The upper run of a sprayer's rubber track rests on two rollers, one on each side of a steel post that is 60 mm wide with 3 mm walls, and this part ties both rollers to the post. Measured from the post's middle, the inner ring of a 6002 bearing (bore 15, ring about 20.4 across its face) must find a square stop 56 mm out on either side, and a 15 h6 axle has to pass through and draw out sideways for repairs; the post can be drilled to suit. Jolts put 325 N on each roller, 72 mm from the middle, in mud and spray, and 200 parts are needed a year.

The part is a tube 112 mm long, so that its two ends are the bearings' stops. I take 20 mm outside: it supports the inner ring but stays off the turning outer one. The bore is 15.2 mm, which lets the ground axle slide out by hand.

The stock is drawn S355 tube of 20 × 3, whose bore of 14 mm leaves 0.6 mm a side to cut; 20 × 2.5 is nearer, but its 0.1 mm a side may not clean up. It is cut, faced square and bored out, which leaves a wall of 2.4 mm. At the post's face, 42 mm inside the load, 325 N bends it with 13.7 Nm. Divided by 523 mm³ that is 26 MPa, even if the axle helps nothing. A straight tube also passes through both walls of the post and can be welded at each. The outer edges get a 0.4 mm chamfer.

The part in OpenSCAD (millimetres):

```openscad
// Roller sleeve, along Z from one end at Z = 0; the post's middle is at Z = 56.

$fn = 96;

bearing_6002 = [15, 32, 9];
axle_play = 0.2;  // the axles' play in the sleeve
roller_shoulder = 56;
roller_sleeve_d = 20;

module make_ring(bore, outside, length, edge = 0) {
    rotate_extrude()
        polygon([
            [bore / 2, 0],
            [outside / 2 - edge, 0],
            [outside / 2, edge],
            [outside / 2, length - edge],
            [outside / 2 - edge, length],
            [bore / 2, length]
        ]);
}

make_ring(bearing_6002[0] + axle_play, roller_sleeve_d, 2 * roller_shoulder, 0.4);
```
